- This cross-member parts the main bay of a flat satellite from its battery bay. 1,440 are needed a year.
- Datum: x from the craft's middle, height from the deck it stands on.
- It spans 2,950 mm, less a 4 mm closing plate at each end. The bays leave it 25 mm front to back, and covers lie at height 100.
- Keels 25 mm wide and 100 high meet both faces at x ±170. In launch each passes 1.5 kN m of bending through this member.
- Covers take M4 screws in two rows, 6 mm either side of its centreline. Behind, covers centre on x ±300 and ±900; in front, on 0, ±580 and ±1,172.5. Each has screws at its centre and 250 mm either side.
- Cables cross at height 50, in bushes for 24 mm holes, at x −1,130, −740, −702, −555, −458, −230, 230, 560, 1,130 and 1,338.

The member must tie two bays together, pass cables at ten places and take 27 cover screws. An extruded 6061-T6 box, sawn to 2,942 mm and drilled, does this with no joints along its length, and it welds to deck and keels.

The sides are 2.5 mm thick. Top and bottom are 5 mm, because that is where the keels' bending passes and where the M4 threads need depth: 5 mm gives seven turns. The cable holes go through both sides at mid-height, away from the caps. The closest pair still has 14 mm of metal between the holes.

The weak spot is the top cap in line with a keel. There 1.5 kN m over 95 mm is 15.8 kN. A strip 25 × 5 mm would see 126 MPa on its own, more than the roughly 110 I allow beside a weld. The load has to spread along the cap, and a load test must show that it does.

CAD program (FreeCAD, mm):

```python
"""Rear spar. X = 0 is the craft's middle, +Y points back to the battery bay, and Z = 0 lies 50 above the deck."""

import FreeCAD as App
import Part
from FreeCAD import Vector


def row(count, pitch, middle=0):
    return [middle + (k - (count - 1) / 2) * pitch for k in range(count)]


HALF_LENGTH = 1475
RAIL_W, RAIL_H = 25, 100
RAIL_WALL, RAIL_CAP, END_PLATE_T = 2.5, 5, 4
BAY = 580
BATTERY_BAY = 600
COVER_EDGE = 6
COVER_PITCH = 250
BAY_X, BATTERY_X = row(3, BAY), row(4, BATTERY_BAY)
END_COVER_L = HALF_LENGTH - 1.5 * BAY
END_COVER_X = HALF_LENGTH - END_COVER_L / 2
CABLE_HOLE = 24
REAR_WAYS = {"wing": -1130, "module 1": -740, "left tile": -702, "module 2": -555, "right tile": -458, "left switch": -230, "right switch": 230, "module 3": 560, "module 4": 1130,
             "wing root": 1338}


def oblong(length, width, height, radius):
    """A bar along X, centred on the origin, with its long edges rounded."""
    box = Part.makeBox(length, width, height, Vector(-length / 2, -width / 2, -height / 2))
    return box.makeFillet(radius, [e for e in box.Edges if e.BoundBox.XLength > length / 2])


def holes(part, spots, diameter, depth, inward):
    """Drills the part from the spots inward."""
    return part.cut([Part.makeCylinder(diameter / 2, depth, spot, inward) for spot in spots])


RAIL_FACE = -RAIL_W / 2
RAIL_TOP = RAIL_H / 2


def rail(length):
    """A length of chassis extrusion along X, a box; its outer face looks to -Y."""
    section = oblong(length, RAIL_W, RAIL_H, 0.5)
    void = oblong(length + 20, RAIL_W - 2 * RAIL_WALL, RAIL_H - 2 * RAIL_CAP, 1)
    return section.cut(void)


def cover_screws(middles, y):
    return [Vector(x, y, RAIL_TOP) for middle in middles for x in row(3, COVER_PITCH, middle)]


bar = rail(2 * (HALF_LENGTH - END_PLATE_T))
bar = holes(bar, cover_screws(BATTERY_X, COVER_EDGE) + cover_screws([-END_COVER_X, *BAY_X, END_COVER_X], -COVER_EDGE), 4, RAIL_CAP + 1, Vector(0, 0, -1))
bar = holes(bar, [Vector(x, RAIL_FACE, 0) for x in REAR_WAYS.values()], CABLE_HOLE, RAIL_W, Vector(0, 1, 0))

result = bar
Part.show(result)
```
